Three of these legs make one wheel of a small robot. They form its rim on the floor and hook onto steps. The same piece should serve the left and the right wheel. Twelve a year.

Datum: the pivot axis, with x toward the link post; mm.

- Pivot: two flanged plastic bushes, 10 outside and 7.5 long, with flanges 15 x 1. Over both flanges the leg measures 20.8.
- Post at x 40: a 5.03 steel spigot, held by an M2.5 screw and a 6 washer from the other face. Nothing may stand out there.
- Rubber tread, 20 wide and 1 thick. Its outer face follows R48 about (37.4, 4.7) from 160.5 to 206 degrees, then R36 about (27.3, -1.9) to 261 degrees. It turns round both tips at R2 and ends 4 further on, inside.
- Other legs pass close: above y -10, whatever lies beyond x 20 must stay within 5 of the x axis and end before x 46.
- Loads: 60 N on the tread, 91 N at the post.

A crescent with a stem, twelve times a year, suits PA12 printed from powder. Printing alone won't hold the bearing fits, so the faces are milled and both bores reamed.

The leg is 20 mm wide. The 10 H7 pivot bore runs straight through in one pass, which keeps the two bushes in line. Seats 0.6 mm deep let each flange stand out 0.4 mm, giving 20.8 mm overall.

The stem is 10 mm deep near the pivot and 9 mm at its end, inside the passing legs' limit. At x = 15 the link's pull gives 91 x 25 / 333 = 7 MPa, which is modest for PA12.

The post's bore is 5 H7, a 0.03 mm press. Recesses 2.5 mm deep at both ends sink the washer and screw. With both faces alike, the post can enter from either, so one leg serves both wheels.

The tread lies in a bed 1 mm deep. A step at each end shields the rubber's edge from peeling.

The part in CadQuery (millimetres):

```python
"""Leg. Alike on both faces, so that one leg serves both sides. A step at each end of the tread's bed shields the rubber's edge."""

import math
import cadquery as cq

STEM = 40  # leg pivot to link post
LEG_W = 20
STEM_W = 10
STEM_END_W, STEM_WAIST = 9, (30, 3.6)
TREAD_CENTRE, TREAD_R, TREAD_FLAT = (37.4, 4.7), (48, 36), 1.5  # two arcs, from heel to toe, with a short flat between
TREAD_ANGLES = (160.5, 206, 261)
TREAD_T = 1  # the rubber lies flush in the leg's outline
TIP_R, TIP_WRAP, TREAD_TAB = 2, 165, 4
HOOK = [(16, -25.5), (14, -17), (15, -STEM_W / 2)]
INSTEP = [(15, STEM_W / 2), (2, 9.7)]
SLEEVE_OD = 10
SLEEVE_FLANGE = 15
FLANGE_SEAT_D, FLANGE_SINK = SLEEVE_FLANGE + 0.4, 0.6
SPIGOT_D = 5
SPIGOT_LEAD_IN = 0.2
WASHER_D = 6
WASHER_SEAT_D, WASHER_SINK = WASHER_D + 0.2, 2.5
LEAD_IN = 0.3
PRINT_GAP = 0.3


def polar(centre, radius, angle):
    return centre[0] + radius * math.cos(math.radians(angle)), centre[1] + radius * math.sin(math.radians(angle))


TREAD_CENTRES = TREAD_CENTRE, polar(polar(TREAD_CENTRE, TREAD_R[0] - TREAD_R[1], TREAD_ANGLES[1]), TREAD_FLAT, TREAD_ANGLES[1] + 90)


def tread_end(centre, radius, angle, way, depth=0, more=0):
    """One end of the tread's face, so deep under it and so much longer: the arc's end, the tip's start, middle and end, the tab's end."""
    tip_centre = polar(polar(centre, radius - TIP_R, angle), TREAD_FLAT, angle + 90 * way)
    tip = [polar(tip_centre, TIP_R - depth, angle + way * turn) for turn in (0, TIP_WRAP / 2, TIP_WRAP)]
    tab = polar(tip[-1], TREAD_TAB + more, angle + way * (TIP_WRAP + 90))
    return polar(centre, radius - depth, angle), *tip, tab


heel_angle, joint, toe_angle = TREAD_ANGLES
heel_side = TREAD_CENTRES[0], TREAD_R[0], heel_angle, -1
toe_side = TREAD_CENTRES[1], TREAD_R[1], toe_angle, 1
heel, toe = tread_end(*heel_side, 0, PRINT_GAP)[-1], tread_end(*toe_side, 0, PRINT_GAP)[-1]
bed_heel, bed_toe = tread_end(*heel_side, TREAD_T, PRINT_GAP), tread_end(*toe_side, TREAD_T, PRINT_GAP)
bed_r = [radius - TREAD_T for radius in TREAD_R]
end_r = STEM_END_W / 2

leg = (
    cq.Workplane("XY")
    .moveTo(*heel)
    .lineTo(*bed_heel[4])
    .lineTo(*bed_heel[3])
    .threePointArc(bed_heel[2], bed_heel[1])
    .lineTo(*bed_heel[0])
    .threePointArc(polar(TREAD_CENTRES[0], bed_r[0], (heel_angle + joint) / 2), polar(TREAD_CENTRES[0], bed_r[0], joint))
    .lineTo(*polar(TREAD_CENTRES[1], bed_r[1], joint))
    .threePointArc(polar(TREAD_CENTRES[1], bed_r[1], (joint + toe_angle) / 2), bed_toe[0])
    .lineTo(*bed_toe[1])
    .threePointArc(bed_toe[2], bed_toe[3])
    .lineTo(*bed_toe[4])
    .lineTo(*toe)
    .spline(HOOK, includeCurrent=True)
    .lineTo(STEM, -end_r)
    .threePointArc((STEM + end_r, 0), (STEM, end_r))
    .threePointArc(STEM_WAIST, INSTEP[0])
    .threePointArc(INSTEP[1], heel)
    .close()
    .extrude(LEG_W / 2, both=True)
)

# Both bores are H7 and run straight through
for x, bore, lead_in, seat, sink in (
    (0, SLEEVE_OD, LEAD_IN, FLANGE_SEAT_D, FLANGE_SINK),
    (STEM, SPIGOT_D, SPIGOT_LEAD_IN, WASHER_SEAT_D, WASHER_SINK),
):
    floor = LEG_W / 2 - sink
    half = [
        (0, LEG_W / 2),
        (seat / 2, LEG_W / 2),
        (seat / 2, floor),
        (bore / 2 + lead_in, floor),
        (bore / 2, floor - lead_in),
    ]
    leg = leg.cut(
        cq.Workplane("XZ", origin=(x, 0, 0))
        .polyline(half + [(r, -z) for r, z in reversed(half)])
        .close()
        .revolve(360, (0, 0), (0, 1))
    )

result = leg
```
